The robot's power button passes a finger's push through a wet well to a switch in a dry space. Datum: the well's floor, on the button's axis, z up. The well is 22.7 mm wide at its floor. A glued ring with a 19.4 mm bore closes it from z 6.5, and the deck's surface is at z 8.5. A 4.3 mm hole leads down; its gland, 2.5 mm deep, holds a 4 × 1.5 mm O-ring. A spring 8 mm across gives about 5 N and stands between z 0.8 and 6.8, on a washer 9 mm across and 0.8 mm thick with a 4.3 mm bore. The switch's plunger is at z −6.2; a rubber pad, 3 mm across and 2 mm high, goes between it and the button, with 0.45 mm of free play. Travel is 1.3 mm. Water at 2 m must not press the button. Sun and chlorine. 30,000 a year.

Pressure acts only on the sealed stem, so I keep that thin: 4 mm across, it feels 0.02 × 12.6 = 0.25 N at 2 m, far below the spring's 5 N.

Head and stem are one moulding in ASA, which stands the sun. The head is 19 mm across, 0.2 mm clear of the ring all round. A 21.6 mm flange under the ring keeps it in. Below the flange a skirt ends 1.3 mm above the well's floor, so a hard push lands there, and the switch feels only the squeeze of the pad. The stem ends at z −3.75, which leaves room for the pad and its play. A 20° lead-in at the tip eases the stem through the O-ring. The rim of the top stands 0.3 mm above its middle, so a finger finds it. The shape is fully round and parts at the flange.

CAD program (CadQuery, mm):

```python
"""Button, in the robot's coordinates: the well's floor, the brief's datum, is at z = 184.5 (WELL_Z)."""

import math
import cadquery as cq


def tan(degrees):
    return math.tan(math.radians(degrees))


DECK_Z = 193
BUTTON = 19
WELL_Z = 184.5
STEM = 4
GLAND_DEPTH = 2.5
STEM_LEAD_IN = 1.2
LEAD_IN_ANGLE = 20
BUTTON_TRAVEL, BUTTON_GAP, BUTTON_PAD = 1.3, 0.45, (3, 2)  # the pad takes the travel that is left when the switch has closed
RING_THICK, SPRING_LENGTH = 2, 6
BOARD_THICK = 1.6
KEY_BOARD_Z = 175.2
KEY_HEIGHT = 1.5


def turned(*points):
    """A solid of revolution about z through the points (r, z)."""
    return cq.Workplane("XZ").polyline(points).close().revolve(360, (0, 0), (0, 1))


SPRING_Z = WELL_Z + 0.8  # on its washer
BUTTON_UNDER_Z, RING_Z = SPRING_Z + SPRING_LENGTH, DECK_Z - RING_THICK
KEY_Z = KEY_BOARD_Z + BOARD_THICK
STEM_TIP_Z = KEY_Z + KEY_HEIGHT + BUTTON_GAP + BUTTON_PAD[1]

r, skirt, gland = BUTTON / 2, WELL_Z + BUTTON_TRAVEL, WELL_Z - GLAND_DEPTH

result = turned(
    (0, STEM_TIP_Z), (STEM / 2 - STEM_LEAD_IN * tan(LEAD_IN_ANGLE), STEM_TIP_Z), (STEM / 2, STEM_TIP_Z + STEM_LEAD_IN), (STEM / 2, gland + 2.8), (STEM / 2 + 0.06, BUTTON_UNDER_Z), (r - 1.2, BUTTON_UNDER_Z),
    (r - 1.05, skirt), (r + 1.15, skirt), (r + 1.3, RING_Z), (r, RING_Z), (r, DECK_Z + 0.1), (r - 0.4, DECK_Z + 0.5), (r - 1.6, DECK_Z + 0.5), (r - 2, DECK_Z + 0.2), (0, DECK_Z + 0.2),
)
```
